Plugging in a car's charging connector pushes its seven contact pins backward, and this part has to keep them in the connector's head. With the earth pin as origin and the rear faces of the pins' collars as datum plane, 6 mm barrels stand at (0, 0), (±16, 0) and (±8, −13.9) mm and 3 mm barrels at (±8, 11.2), with collars 9 and 6 mm across; the barrels run 13.3 mm back to their crimped cores, which are stiff and push sideways, and the head offers two posts flush with the datum at (0, ±9.5), with 2.4 mm holes 8.5 mm deep. The place is dry, inside a handle that leaves a 48 mm circle cut off 19.5 mm above the earth pin; two of the pins carry 230 V and 32 A, the air outside is at −30 to +50 °C, and 20,000 parts are needed a year.

One plate can hold all seven pins, because their collars and the two posts end in the same plane. I mould it in flame-retardant, glass-filled nylon, which insulates and stays stiff beside warm pins.

The plate is 45 mm across and 2.5 mm thick. A full circle would reach 22.5 mm up and hit the handle at 19.5 mm, so it has a flat at 16.5 mm. The holes are about 6.3 and 3.3 mm at the front face, so each collar bears on a ring 1.3 mm wide.

Behind the plate, a tube 6.5 mm long surrounds each barrel. It leaves a sideways core only 4.3 mm of free barrel to lever on; with the plate alone it would be 10.8 mm. The tubes' walls are about 1.5 mm.

Two 2.9 × 9.5 mm tapping screws pass through 3.4 mm holes and reach 7 mm into the posts. The outside narrows toward the back and the pins' holes widen, so everything leaves the mould in one direction from a flat front face.

CAD program (CadQuery, mm):

```python
"""Contact retainer."""

from math import radians, sqrt, tan
import cadquery as cq

DRAFT = 1
CLEAR_D = 3.4
CONTACTS = {"PE": (0, 0), "L": (16, 0), "N": (-16, 0), "L2": (8, -13.9), "L3": (-8, -13.9), "CC": (8, 11.2), "CP": (-8, 11.2)}  # L2 and L3 stay unwired
LARGE, SMALL = list(CONTACTS.values())[:5], list(CONTACTS.values())[5:]
POWER_PIN = (6, 29.5, 3.6)
SIGNAL_PIN = (3, 18.5, 1.5)
RETAINER_T = 2.5
RETAINER_SCREWS = [(0, -9.5), (0, 9.5)]


def rounds(places, d, z0, z1, taper):
    """Posts or holes, d across at z0, that narrow toward z1."""
    length = abs(z1 - z0)
    cone = cq.Solid.makeCone(
        d / 2,
        d / 2 - length * tan(radians(taper)),
        length,
        pnt=cq.Vector(0, 0, z0),
        dir=cq.Vector(0, 0, z1 - z0),
    )
    return cq.Workplane("XY").pushPoints(places).eachpoint(lambda loc: cone.moved(loc))


def flatted(d, flat):
    x = sqrt((d / 2) ** 2 - flat**2)
    return cq.Workplane("XY").moveTo(-x, flat).threePointArc((0, -d / 2), (x, flat)).close()


part = flatted(45, 16.5).extrude(-RETAINER_T, taper=DRAFT)
for places, pin in ((LARGE, POWER_PIN[0]), (SMALL, SIGNAL_PIN[0])):
    part = part.union(rounds(places, pin + 3.6, -RETAINER_T, -9, DRAFT))
    part = part.cut(rounds(places, pin + 0.5, -9, 0, 0.6))

screws = cq.Workplane("XY").pushPoints(RETAINER_SCREWS).circle(CLEAR_D / 2).extrude(-RETAINER_T)

result = part.cut(screws)
```
